- Keeps the two halves of a robot's plastic body level with each other where they meet.
- Datum: middle of the seam, at the underside of the body's flat top.
- Both halves are 3 mm ASA, and each ends 1 mm from the datum.
- The front half slides in horizontally from the front, with this part already on it. It must find its way under the rear half without help.
- Load: about 100 N when a hand presses on one edge. Posts beside the seam take the rest.
- Place: 255 mm either side of the robot's middle.
- Weather, but no direct sun; 200 a year.

Screws at the seam would add work for the fitters, so a tongue glued under the front half simply hooks below the rear one.

It is 52 mm long, 26 mm to each side of the seam, and 30 mm wide. The front part is the glue face, 24 × 30 mm. Behind the seam the top is 0.5 mm lower, so the tongue slides in freely. Its last 8 mm slope down by another 2.5 mm, which catches a rear half that sags. It holds one way only: a front half pressed down takes the tongue with it and can dip below the rear one. Its own posts, 38 mm ahead of the seam, carry that hand but don't hold the edge level, so here the need is missed. A second tongue of the same shape must be glued under the rear half, turned round and 35 mm further out than this one, so that it reaches below the front half.

With 100 N at the far end of the flat, 20 mm from the glue face, the 4.5 mm thick tongue sees 100 × 20 / (30 × 4.5² / 6) = 20 MPa, acceptable for ASA.

The profile is the same across the whole width. Printed on its side, its layers run along the tongue and bending doesn't pull them apart. ASA also glues well to the shell.

The part in build123d (millimetres):

```python
"""Seam tongue. Its origin is on the seam, at its glued face, 0.15 mm of glue below the datum; the lead-in finds its way under the rear half."""

from build123d import *

SEAM_GAP = 2
TONGUE_W = 30
TONGUE_T = 5
TONGUE_LAP = 26
TONGUE_PLAY = 0.5

with BuildPart() as tongue:
    with BuildSketch(Plane.XZ):
        Polygon((TONGUE_LAP, -TONGUE_T), (TONGUE_LAP, 0), (SEAM_GAP, 0), (SEAM_GAP, -TONGUE_PLAY), (8 - TONGUE_LAP, -TONGUE_PLAY), (-TONGUE_LAP, 2 - TONGUE_T),
                (-TONGUE_LAP, -TONGUE_T), align=None)
    extrude(amount=TONGUE_W / 2, both=True)

result = tongue.part
```
